- Job: pulled out by fingernails, it frees a flat cable; pushed in, it clamps it in 16 spring forks.
- Datum: board z = 0, housing's rear face y = 0, middle x = 0; mm.
- Forks: points at y 4.2, z 1.075 and 1.925 when free; 2.8 N per mm of spread, 0.3 N wanted on every cable. Fork gap and moulding each vary by ±0.02.
- Cable: 17.0 ±0.1 wide, 0.30 ±0.05 thick, above the slider; stops at y 3.15.
- Housing: cavity 17.6 wide, z 0.9–2.1; front landing faces at y 4.15, x 8.8–9.6, up to z 2.55. End channels start at y 1.35, outside x 9.6. Pockets reach in to x 9.2, under z 1.75, and end at stop faces at y 3.35, above z 0.9.
- Latch nibs: underside z 2.4, y 3.9–4.05, x 9.8–10.4.
- Metal feet below the channels: top z 0.2, front edge y 4.15, side walls from x 10.37, bend between them 0.25 in inside radius.
- Hand force 25 N, both ways; 250 °C reflow.
- 2,000,000 a year.

A tongue under the cable wedges it in the forks, and its thickness decides the clamping. Cable, fork and moulding together vary by about 0.09 mm, so I aim for 0.20 mm of spread: 0.85 + 0.20 - 0.30 gives a tongue 0.75 mm thick. Its tip thins to 0.35 mm over 0.45 mm to enter the forks. Shut, the flat passes the points by 0.35 mm and gives no outward push.

Travel is 1.15 mm, which brings the tip 0.35 mm in front of the points. Square heads on the two arms then meet the stop faces, and inward the ears land on the housing. A detent on each arm, sloped 30° both ways, snaps past the nib.

The arms' undersides are at z = 0.4, so the slider can sink 0.1 mm as it clamps and 0.2 mm, onto the feet, when open. Open, it also tips over the feet's front edge until the heads touch the pockets' roofs, 0.1 mm above them: about 11°, which lowers the ears' front by about 0.6 mm. The ears stand 17.2 mm apart to align the cable, with a chamfered mouth and a nail groove outside.

Glass-filled PPS survives reflow. The mould opens up and down, and heads and detents are open upward, so it needs no slides.

The model, in CadQuery:

```python
"""Slider."""

from math import radians, tan
import cadquery as cq

WAYS, PITCH = 16, 1.0
CABLE_W, CABLE_T = (WAYS + 1) * PITCH, 0.3
PLAY = 0.1  # on each side of cable and slider
MOUTH_X = CABLE_W / 2 + PLAY  # sizes in x count from the middle
TRAVEL = 1.15  # of the slider
SQUEEZE = 0.2  # tongue and cable spread each fork so far, half on each arm, with about 0.6 N
RAMP = 30  # lead-ins and detents
ROOT_R = 0.08
HEIGHT = 3.0
DEPTH = 4.15
FLOOR_X = 10.3
NIB_Y, NIB_Z = 3.9, 2.4
RAIL_X = 9.6
RAIL_LOW = 1.75
POCKET_X, STOP_Y, STOP_Z = 9.2, 3.35, 0.9
GROOVE_LOW = 0.65
GROOVE_HIGH = 2.45
GROOVE_Z = (GROOVE_LOW + GROOVE_HIGH) / 2
FORK_DROP = 0.05  # the fork gap's middle lies so far below that of the housing's grooves for the forks
FORK_Z = GROOVE_Z - FORK_DROP
TAB_T = 0.2
TAB_R = 0.25
EAR_X, EAR_Y, EAR_Z, EAR_TOP, EAR_R = 10.75, 5.45, 1.0, 2.95, 0.3
EAR_LEAD, EAR_LEAD_L = 0.3, 0.7
GRIP_Y, GRIP_R, GRIP_DEPTH = 4.7, 0.4, 0.12
MARK_AT, MARK_D, MARK_DEPTH = (9.5, 4.85), 1.0, 0.03
ARM_X, ARM_Y, ARM_END_Z = FLOOR_X, 1.5, 1.85
ARM_LOW, ARM_HIGH = TAB_T + SQUEEZE / 2 + PLAY, NIB_Z - PLAY  # the slider sinks as it clamps
DETENT, BAR_Y, BAR_LEAD = 0.21, 4.7, 0.5
TONGUE_Y, TONGUE_T, WEDGE_H, WEDGE_L = 3.4, 0.75, 0.2, 0.45
FORK_GAP = TONGUE_T + CABLE_T - SQUEEZE
TONGUE_Z = FORK_Z - FORK_GAP / 2  # without a cable it lies on the forks' lower points


def slope(angle):
    return tan(radians(angle))


def mirrored(corners, middle):
    """The corners mirrored about the height middle, last one first."""
    return [(y, 2 * middle - z) for y, z in reversed(corners)]


top, arm_in, head_y = TONGUE_Z + TONGUE_T, RAIL_X + PLAY, STOP_Y - TRAVEL
detent_y, detent_l = NIB_Y - DETENT / slope(RAMP), (DETENT + PLAY) / slope(RAMP)

# Right ear, with a lead-in for the cable
slider = (
    cq.Workplane("XY", origin=(0, 0, EAR_Z))
    .polyline([(MOUTH_X, DEPTH), (EAR_X, DEPTH), (EAR_X, EAR_Y), (MOUTH_X + EAR_LEAD, EAR_Y),
               (MOUTH_X, EAR_Y - EAR_LEAD_L)])
    .close()
    .extrude(EAR_TOP - EAR_Z)
    .faces(">X").edges(">Y or >Z").fillet(EAR_R)
)

# Groove for a fingernail, and the ejector's seat
groove = cq.Workplane("XY").center(EAR_X + GRIP_R - GRIP_DEPTH, GRIP_Y).circle(GRIP_R).extrude(HEIGHT)
seat = (
    cq.Workplane("XY", origin=(0, 0, EAR_TOP - MARK_DEPTH))
    .center(*MARK_AT)
    .circle(MARK_D / 2)
    .extrude(HEIGHT)
)
slider = slider.cut(groove).cut(seat)

# Cross bar
bar = (
    cq.Workplane("YZ")
    .polyline([(DEPTH, TONGUE_Z), (BAR_Y, TONGUE_Z), (BAR_Y, EAR_Z), (EAR_Y, EAR_Z),
               (EAR_Y, top - BAR_LEAD * slope(RAMP)), (EAR_Y - BAR_LEAD, top), (DEPTH, top)])
    .close()
    .extrude(MOUTH_X + EAR_LEAD)
)

# Tongue: it rides on the forks' lower points and wedges the cable against the upper ones
wedge = [(TONGUE_Y, TONGUE_Z + WEDGE_H), (TONGUE_Y + WEDGE_L, TONGUE_Z), (DEPTH, TONGUE_Z)]
tongue = (
    cq.Workplane("YZ")
    .polyline(wedge + mirrored(wedge, TONGUE_Z + TONGUE_T / 2))
    .close()
    .extrude(CABLE_W / 2 - PLAY)
)

# Arm, with a two-way detent that holds the slider shut
keel = [(ARM_Y, ARM_LOW), (DEPTH, ARM_LOW), (DEPTH + EAR_Z - ARM_LOW, EAR_Z)]
arm = (
    cq.Workplane("YZ", origin=(arm_in, 0, 0))
    .polyline([*keel, (DEPTH, ARM_HIGH), (detent_y + detent_l, ARM_HIGH), (detent_y, NIB_Z + DETENT),
               (detent_y - detent_l, ARM_HIGH), (head_y, ARM_HIGH), (ARM_Y, ARM_END_Z)])
    .close()
    .extrude(ARM_X - arm_in)
)

# Its head runs in the housing's pocket and meets the stop; a flange under the stop stiffens the arm
head = (
    cq.Workplane("YZ", origin=(arm_in, 0, 0))
    .polyline([*keel, (DEPTH, EAR_Z), (DEPTH, STOP_Z - PLAY), (head_y, STOP_Z - PLAY),
               (head_y, RAIL_LOW - PLAY), (ARM_Y, RAIL_LOW - PLAY)])
    .close()
    .extrude(POCKET_X - RAIL_X)
    .edges(cq.selectors.NearestToPointSelector((arm_in, head_y, STOP_Z - PLAY)))
    .fillet(ROOT_R)
)

# Relief for the bend between the metal foot and its side wall
relief = (
    cq.Workplane("XZ")
    .polyline([(ARM_X, ARM_LOW), (ARM_X, ARM_LOW + TAB_R), (ARM_X - TAB_R, ARM_LOW)])
    .close()
    .extrude(-EAR_Y)
)

slider = slider.union(bar).union(tongue).union(arm).union(head).cut(relief)

result = slider.mirror("YZ", union=True)
```
